A three-phase transformer core has two equal halves, side by side. Design the lower yoke of one half, which closes the magnetic path under its three limbs. Positions are from the centre limb's axis and the yoke's upper edge.

- The limbs are 115 mm wide and 137 mm thick, at 410 mm centres. They are stacks of thin steel sheets, with the grain running up the limb.
- The outer limbs meet the yoke at 45°. The centre limb ends in a 90° point that reaches 57.5 mm down.
- The two halves together see 11 V a turn at 50 Hz, so this one carries flux for 5.5 V. Stay below 1.65 T.
- The whole core, about 980 kg, may lose 790 W: 0.81 W/kg with its joints.
- Clamps and bands squeeze the yoke from outside.
- It runs all day in 40 °C air.
- 600 a year.

Flux density and loss govern this part. It is a stack of sheared sheets of grain-oriented steel, with the grain along the yoke.

The yoke keeps the limbs' section, 115 × 137. At 96% steel that is 151 cm², and 5.5 / (4.44 × 50 × 0.0151) = 1.64 T. There is no room for bolt holes: one of 14 mm would leave 101 of the 115 and raise the flux density beside it to 1.87 T. Clamping from outside avoids them.

Grain-oriented steel carries flux well only along its grain. The 45° ends and the 90° notch let the flux change direction at the joint, where the grain changes too.

The sheets are shifted along the yoke in five steps of 3 mm. Each joint gap then lies beside whole steel in neighbouring sheets, which carries the flux past it. Tips that would stand out are cropped, so the yoke stays within 935 mm, flush with the outer limbs.

The model, in CadQuery:

```python
"""Lower yoke, drawn upside down. The face toward the windows, its upper edge in the core, lies on z = 0, and +z points down."""

import cadquery as cq

LIMB_PITCH = 410
LIMB_W = 115
STACK_T = 137
LAP_STEPS, LAP_STEP = 5, 3
CORE_X = LIMB_PITCH + LIMB_W / 2


def step_lapped(sheet, width, height):
    """A stack square to y. sheet(shift) gives the corners of a sheet at one step of the lap; its tips are cropped to the core's outline."""
    # The five steps come round every ten sheets, and are drawn as five packets
    packet = STACK_T / LAP_STEPS
    stack = cq.Workplane("XZ")
    for k in range(LAP_STEPS):
        stack = stack.union(
            cq.Workplane("XZ")
            .workplane(offset=k * packet - STACK_T / 2)
            .polyline(sheet((k - LAP_STEPS // 2) * LAP_STEP))
            .close()
            .extrude(packet)
        )
    return stack.intersect(cq.Workplane("XY").box(width, STACK_T, height))


w, inner = LIMB_W / 2, CORE_X - LIMB_W

def sheet(shift):
    return [(x + shift, z) for x, z in ((-inner, 0), (-w, 0), (0, w), (w, 0), (inner, 0), (CORE_X, LIMB_W), (-CORE_X, LIMB_W))]

result = step_lapped(sheet, 2 * CORE_X, 2 * LIMB_W)
```
